This tub carries a tray of 96 pipette tips, takes 180 N down on its rim, and bears 121 °C steam and ethanol; 300,000 a year. From its footprint's centre (x front, z up), the tray's flange lies at z 43, its band is 84.3 × 126.3 mm inside down to z 40.5 and 1.6 mm slots at x 0, ±20.7 and y ±16, ±39.7, its lugs reach x ±40.25 and y ±61.25, its 23 mm tabs at x ±42.4, notched 10.5 mm, have 3 mm hooks at x ±41.45, y ±9.5, z 37.25, and tips hang to z 3.3. The lid swings 100° on 2.65 mm bearings at x −46, z 40.25, in pairs 14 mm wide at y ±28, until its rear wall, whose lower edge is at x −42.8, z 44 when shut, lies on the base, and latches by a 9 mm barb at x 43.45, z 36.6, while the box below offers 5.2 mm studs, 1 mm high, at x ±35, y ±54.7.

Steam, ethanol and the yearly number point to injection-moulded medical polypropylene. The walls are 1.4 mm thick, and the inside follows the set-in panels to keep them even. The floor's upper face is at 1.8 mm, 1.5 mm below the longest tip.

The rim is 83.8 × 125.8 mm, which leaves the tray's band 0.25 mm a side. Ledges with their underside at z 37.7 overlap the tray's hooks by 0.7 mm. At the front, a 10 mm wide catch reaches x 45.3 and overlaps the lid's barb by 1.85 mm.

The hinge pins are 2.4 mm, for 0.25 mm of play in their bearings. Each is held between 1.6 mm cheeks whose flat tops stop the lid at 100°. The mould parts through the pins' axes, so they need no side core.

The corners form the feet. Their sockets are 5.7 mm wide and 1.1 mm deep, so the box stands on its feet and not on the studs. The strips that run down the long walls to the feet have their tops at z 29 and x ±40.65, just inside the wall's face at 40.70, so they run out into the wall. With tops at ±40.95 each would end in a step 0.25 mm proud of the wall above, an undercut that catches in the cavity.

The model, in build123d:

```python
"""Base."""

from math import radians, tan
from build123d import *

WIDTH = 86
LENGTH = 128
CORNER = 4
RIB_DRAFT = 0.6
EDGE = 0.8
PLAY = 0.25
RELIEF = 0.1
SHUT_OFF = 3  # lean of the edges of the catch and of the pads at the hinge, along which cavity and core shut
RIM, RIM_INSET, BASE_FLARE, BASE_WALL, FOOT, FLOOR = 43, 1.1, 2.5, 1.4, 0.5, 1.3
ARCH_LONG, ARCH_SHORT, ARCH_TOP, ARCH_RISE, ARCH_R, ARCH_LEAN, ARCH_DEPTH = 95.5, 56.5, 29, 2.8, 12, 1.2, 1.3
END_RIBS, SIDE_RIBS, LEDGE_RIBS = (-20.7, 0, 20.7), (-39.7, -16, 16, 39.7), (-6.8, 6.8)
RIB, RIB_THIN, RIB_FOOT, RIB_INSET, RIB_LEAN = 1.1, 0.65, 22, 0.1, 1.8
STRIP_Y, STRIP_FOOT_W, STRIP_TOP_W, STRIP_FOOT_X, STRIP_TOP_X = 50.5, 2.7, 3.3, 40.1, 40.65
SOCKET_D, SOCKET_DEPTH = 5.7, 1.1  # take the studs of the box below
LEDGE_X, LEDGE_Z = 42.2, 37.7  # behind each of the tray's tabs
CATCH_W, CATCH_X, CATCH_Z, CATCH_TOP, CATCH_SLOPE = 10, 45.3, 37.3, 38, 15  # for the lid's latch; CATCH_Z is under its nose
SEAT = 44
BAND_FOOT = 40.5
TAB_W = 23
TAB_X = 42.4
TAB_WALL = 0.8
LID_INSET = 0.2
STUD_X = 35
STUD_Y = 54.7
HINGE_X, HINGE_Y, HINGE_Z, PIN_D, OPEN = -46, 28, BAND_FOOT - PLAY, 2.4, 100
FORK = 1.5
FORK_Y = 6.25
FORK_R = 2.7
CHEEK, CHEEK_BACK, CHAMFER = 1.6, 6.4, 0.4
CHEEK_Y = FORK_Y + (FORK + CHEEK) / 2 + PLAY
HINGE_W = 2 * (CHEEK_Y + CHEEK)


def outline(inset, corner=None):
    """The plan of the box, so far inside the tray's band."""
    return RectangleRounded(WIDTH - 2 * inset, LENGTH - 2 * inset, corner or CORNER - inset)


def flared(rim, end, flare, inset, stop, edge, shrink=0):
    """A body with hollow-curved sides that narrows by flare from rim to end, and ends at stop with a round edge."""
    with BuildPart() as body:
        for z in (rim, (rim + stop) / 2, stop):
            share = (z - rim) / (end - rim)
            bend = share * (1.7 - 0.7 * share)
            with BuildSketch(Plane.XY.offset(z)):
                outline(inset + flare * bend, max(CORNER - inset - shrink * bend, EDGE))
        loft()
        fillet(body.faces().sort_by_distance((0, 0, end))[0].edges(), edge)
    return body.part


def tub(inset, floor):
    return flared(RIM, 0, BASE_FLARE, RIM_INSET + inset, floor, EDGE / 2)


def fin(*levels):
    """A drafted plate through its levels (z, size in x, size in y)."""
    with BuildPart() as plate:
        for z, *size in levels:
            with BuildSketch(Plane.XY.offset(z)):
                Rectangle(*size)
        loft(ruled=True)
    return plate.part


def lane(width, level, foot, top):
    """A slice across the box, so wide at level, that narrows toward its foot by the shut-off angle."""
    return fin(*[(z, 2 * WIDTH, width + 2 * (z - level) * tan(radians(SHUT_OFF))) for z in (foot, top)])


def blade(tip, arm, width, foot, top):
    """A block from tip to arm in x that widens upward: by the rib draft at arm, and by the shut-off angle on its other three sides."""
    shut, draft = ((top - foot) * tan(radians(angle)) for angle in (SHUT_OFF, RIB_DRAFT))
    with BuildPart() as body:
        with BuildSketch(Plane.XZ):
            Polygon((tip, foot), (arm, foot), (arm + draft, top), (tip - shut, top), align=None)
        extrude(amount=width, both=True)
        add(lane(width, foot, foot, top), mode=Mode.INTERSECT)
    return body.part


def arches(grow):
    """The arched panels of all four walls, drawn right through the base."""
    with BuildPart() as body:
        for plane, span in ((Plane.YZ, ARCH_LONG), (Plane.XZ, ARCH_SHORT)):
            half, top = span / 2 + grow, ARCH_TOP + grow
            left, right = (ARCH_LEAN - half, top - ARCH_RISE), (half - ARCH_LEAN, top - ARCH_RISE)
            with BuildSketch(plane) as arch:
                with BuildLine():
                    Polyline(left, (-half, -1), (half, -1), right)
                    ThreePointArc(right, (0, top), left)
                make_face()
                fillet(arch.vertices().group_by(Axis.Y)[-1], ARCH_R + grow)
            extrude(amount=LENGTH, both=True)
    return body.part


def hinge_bracket():
    """A pin between two cheeks that reach round the tray's band. The open lid's rear wall lies on their flat tops."""
    wall, front, back = RIM_INSET - WIDTH / 2, HINGE_X + FORK_R, HINGE_X - CHEEK_BACK
    top = HINGE_Z + Vector(LID_INSET - WIDTH / 2 - HINGE_X, SEAT - HINGE_Z).rotate(Axis.Z, OPEN).Y
    with BuildPart() as bracket:
        with BuildSketch(Plane.XZ):
            Polygon((wall + 2, ARCH_TOP), (wall + 2, RIM), (wall, RIM), (wall - RELIEF / 2, HINGE_Z), (front, HINGE_Z),
                    (front - RELIEF / 2, top), (back + RELIEF / 2, top), (back, HINGE_Z), align=None)
        extrude(amount=2 * CHEEK_Y, both=True)
        with BuildPart(mode=Mode.INTERSECT):
            with GridLocations(0, 2 * CHEEK_Y, 1, 2):
                add(fin((ARCH_TOP, 2 * WIDTH, CHEEK - PLAY), (HINGE_Z, 2 * WIDTH, CHEEK), (RIM, 2 * WIDTH, CHEEK)))
            # Behind the band the wall is padded out, so that the core can reach down to the pin
            add(blade(wall - PLAY, wall + 1, HINGE_W, HINGE_Z, RIM))
        chamfer(bracket.edges().filter_by_position(Axis.Z, top - 0.01, top + 0.01), CHAMFER)
        with Locations((HINGE_X, 0, HINGE_Z)):
            Cylinder(PIN_D / 2, 2 * CHEEK_Y, rotation=(90, 0, 0))
    return bracket.part


def catch():
    """The shelf on the front wall under which the lid's barb hooks."""
    wall, root = LEDGE_X - BASE_WALL, TAB_X + TAB_WALL
    under = CATCH_Z - (CATCH_X - root) * tan(radians(CATCH_SLOPE))
    with BuildPart() as body:
        with BuildSketch(Plane.XZ):
            Polygon((wall, RIM), (wall, under), (root, under), (CATCH_X, CATCH_Z), (CATCH_X, CATCH_TOP),
                    (LEDGE_X + RELIEF / 2, CATCH_TOP), (LEDGE_X, RIM), align=None)
        extrude(amount=CATCH_W, both=True)
        add(lane(CATCH_W, CATCH_TOP, under, RIM), mode=Mode.INTERSECT)
    return body.part


with BuildPart() as base:
    add(tub(0, 0))
    # Ribs from the arches up into the notches of the tray's band
    top, foot = 2 * RIB_INSET, 2 * (RIB_INSET + RIB_LEAN)
    with Locations(*[(x, 0) for x in END_RIBS]):
        add(fin((RIB_FOOT, RIB_THIN, LENGTH - foot), (RIM, RIB, LENGTH - top)))
    with Locations(*[(0, y) for y in SIDE_RIBS]):
        add(fin((RIB_FOOT, WIDTH - foot, RIB_THIN), (RIM, WIDTH - top, RIB)))
    # Ledges for the tray's hooks, each on two ribs
    with BuildSketch(Plane.XY.offset(RIM)):
        Rectangle(2 * LEDGE_X, TAB_W)
    extrude(amount=LEDGE_Z - RIM, taper=RIB_DRAFT)
    with Locations(*[(0, y) for y in LEDGE_RIBS]):
        add(fin((RIB_FOOT, WIDTH - foot, RIB_THIN), (LEDGE_Z, 2 * LEDGE_X - top, RIB)))
    # Arched panels, set in; what is left at the corners forms the feet
    add(arches(0), mode=Mode.SUBTRACT)
    add(tub(ARCH_DEPTH, FOOT))
    # Strips down to the feet; their tops lie inside the wall's face, so that no step catches in the cavity
    with GridLocations(0, 2 * STRIP_Y, 1, 2):
        add(fin((0, 2 * STRIP_FOOT_X, STRIP_FOOT_W), (ARCH_TOP, 2 * STRIP_TOP_X, STRIP_TOP_W)))
    with GridLocations(0, 2 * HINGE_Y, 1, 2):
        add(hinge_bracket())
    add(catch())
    # The inside follows the panels, for an even wall
    with BuildPart(mode=Mode.SUBTRACT):
        add(tub(BASE_WALL, FOOT + FLOOR))
        add(arches(BASE_WALL), mode=Mode.SUBTRACT)
        add(tub(BASE_WALL + ARCH_DEPTH, FOOT + FLOOR))
        # Behind the ledges it runs straight, for the tray's lugs
        with BuildSketch(Plane.XY.offset(RIM)):
            Rectangle(WIDTH - 2 * (RIM_INSET + BASE_WALL) + RELIEF / 2, TAB_W - 2 * BASE_WALL)
        extrude(amount=LEDGE_Z + BASE_WALL - RIM, taper=RIB_DRAFT)
    # The feet are cored out, and each has a stacking socket
    inset, pad = RIM_INSET + BASE_FLARE + BASE_WALL, SOCKET_D + 2 * BASE_WALL
    with BuildSketch():
        Rectangle(WIDTH - 2 * inset, 2 * STUD_Y - pad)
        Rectangle(2 * STUD_X - pad, LENGTH - 2 * inset)
    extrude(amount=FOOT, mode=Mode.SUBTRACT)
    with GridLocations(2 * STUD_X, 2 * STUD_Y, 2, 2):
        Hole(SOCKET_D / 2, SOCKET_DEPTH)

result = base.part
```
